Beside the door of a robot's parcel room there is an open corner between the room's side wall and the outer shell. The door lock sits in it. This part closes the corner, so that parcels and fingers stay out.

Datum: x sideways and y rearward from the robot's axis, z from the floor.
- Side wall: outer face at x = −125, front edge at y = −155.
- Shell: inner radius 247; its door opening ends at x = −162.
- ABS rings of inner radius 207 lie above z = 661 and below z = 170.
- Lock: x = −160 to −134, y = −178.5 to −151.5.
- The door's striker passes through between z = 411 and 415, across the whole mouth and round its corner. Below it, at x = −147 and z = 398, a sprung pusher with a 10 mm head slides forward by 12 when the door opens.
- A magnetic switch at z = 372 looks forward from y = −181.7 at a magnet at y = −188. It must read through this part.
- Room temperature; 100 a year.

What is wanted is a thin corner cover that a magnet can be read through. Steel would disturb the switch, so I use 3 mm ABS, laser-cut and bent hot to a right angle. It bonds directly to the two ABS rings.

One leg runs beside the side wall from y = −150, so it laps the wall by 5 mm with a gap of 2. The other leg crosses the mouth to x = −161, just behind the shell's edge. Its front face is at y = −185.2 and its back at −182.2, which leaves 0.5 mm to the switch and 2.8 mm to the magnet. The lock stays about 4 mm clear of both legs.

The height is 490.8 mm: the 491 between the rings, less the glue.

Striker and pusher have an opening each. One slot for both, with 3 mm above and below, would be 28 mm high. With the door open, that would let a finger in as far as the lock's bolt, and the striker could crush it there as the door shuts.

The striker's slot is 8 mm high, from z = 409 to 417. That gives 2 mm above and below, and the usual test finger of 12 mm can't pass. The slot cuts the whole front leg and runs 11 mm into the side leg, so it ends in flat sheet beyond the bend.

Below the slot is a 16 mm hole for the pusher's 10 mm head, at x = −147 and z = 398; 3 mm of sheet stays between the two. The head leaves this hole when the door opens and must slip back in as it shuts. Its pin can tilt by 1 mm there, and the rest of the 3 mm all round is for errors in bonding. The pusher's 7 mm spring stands in the hole and leaves 4.5 mm round it, too little for a finger. A fingertip can press the head back about 8 mm into the hole, until the spring is solid, but there it is still 5 mm below the striker's path. The pusher goes in from the front, after this part and with the door open, because its head can't pass the hole's edge sideways.

The part in FreeCAD (millimetres):

```python
"""Lock jamb."""

import FreeCAD as App
import Part
from FreeCAD import Vector

WALL = 3
BOND = 0.2  # glue line
RING_T = 6  # ABS plate that is bonded into the shells
BODY_R = 250
RIB_Z = (164, 661)
DOOR_Z = 411
POST = 20
POST_X = 135
DECK_X = POST_X - POST / 2
JAMB_X, JAMB_FACE, JAMB_GAP, JAMB_PLAY = 161, -185.2, 2, 3  # the angle closes the corner between side wall and door opening
LOCK_JAMB_BACK = -150
LOCK_JAMB_SLOT = -174
LOCK_X = -147  # middle of lock and pusher
STRIKER_T = 4
STRIKER_ROOM = 2  # above and below the striker; the slot stays too low for a finger
PUSHER_Z = 398
PUSHER_HEAD = (10, 4)
RIBS_APART = RIB_Z[1] - RIB_Z[0] - RING_T
BETWEEN_RIBS = RIB_Z[1] - RIBS_APART / 2


def jamb(side, back, slot_end, slots, play=JAMB_PLAY):
    """An angle between the rings, bent hot; slots (middle, height) run through its face and its bend. The origin is on the robot's axis, midway between the rings, 415.5 above the floor."""
    x, y = side * (DECK_X + JAMB_GAP + WALL / 2), JAMB_FACE + WALL / 2
    piece = folded([(x, back), (x, y), (side * JAMB_X, y)], WALL, WALL, RIBS_APART - BOND)
    for z, height in slots:
        room = height + 2 * play
        corner = Vector(min(0, side * BODY_R), slot_end - JAMB_X, z - room / 2)
        slot = Part.makeBox(BODY_R, JAMB_X, room, corner)
        slot = slot.makeFillet(play, [e for e in slot.Edges if e.BoundBox.XLength > BODY_R / 2])
        piece = piece.cut(slot)
    return piece


def folded(points, t, radius, width):
    """Sheet of that thickness along a line through its middle, with a square bend of that inner radius, drawn out square to the XY plane."""
    start, corner, end = [Vector(x, y, -width / 2) for x, y in points]
    u = (start - corner).normalize()
    v = (end - corner).normalize()
    diagonal = (u + v).normalize()
    centre = corner + (u + v) * (radius + t / 2)
    outer = radius + t

    a, b = start + v * (t / 2), centre - v * radius
    c, d = centre - u * radius, end + u * (t / 2)
    e, f = end - u * (t / 2), centre - u * outer
    g, h = centre - v * outer, start - v * (t / 2)
    outline = Part.Wire([
        Part.LineSegment(a, b).toShape(),
        Part.Arc(b, centre - diagonal * radius, c).toShape(),
        Part.LineSegment(c, d).toShape(),
        Part.LineSegment(d, e).toShape(),
        Part.LineSegment(e, f).toShape(),
        Part.Arc(f, centre - diagonal * outer, g).toShape(),
        Part.LineSegment(g, h).toShape(),
        Part.LineSegment(h, a).toShape(),
    ])
    return Part.Face(outline).extrude(Vector(0, 0, width))


angle = jamb(-1, LOCK_JAMB_BACK, LOCK_JAMB_SLOT, [(DOOR_Z + STRIKER_T / 2 - BETWEEN_RIBS, STRIKER_T)], STRIKER_ROOM)

# the pusher's head slips back in through a hole of its own
hole = Part.makeCylinder(PUSHER_HEAD[0] / 2 + JAMB_PLAY, BODY_R, Vector(LOCK_X, 0, PUSHER_Z - BETWEEN_RIBS), Vector(0, -1, 0))
lock_jamb = angle.cut(hole)

result = lock_jamb
Part.show(result)
```
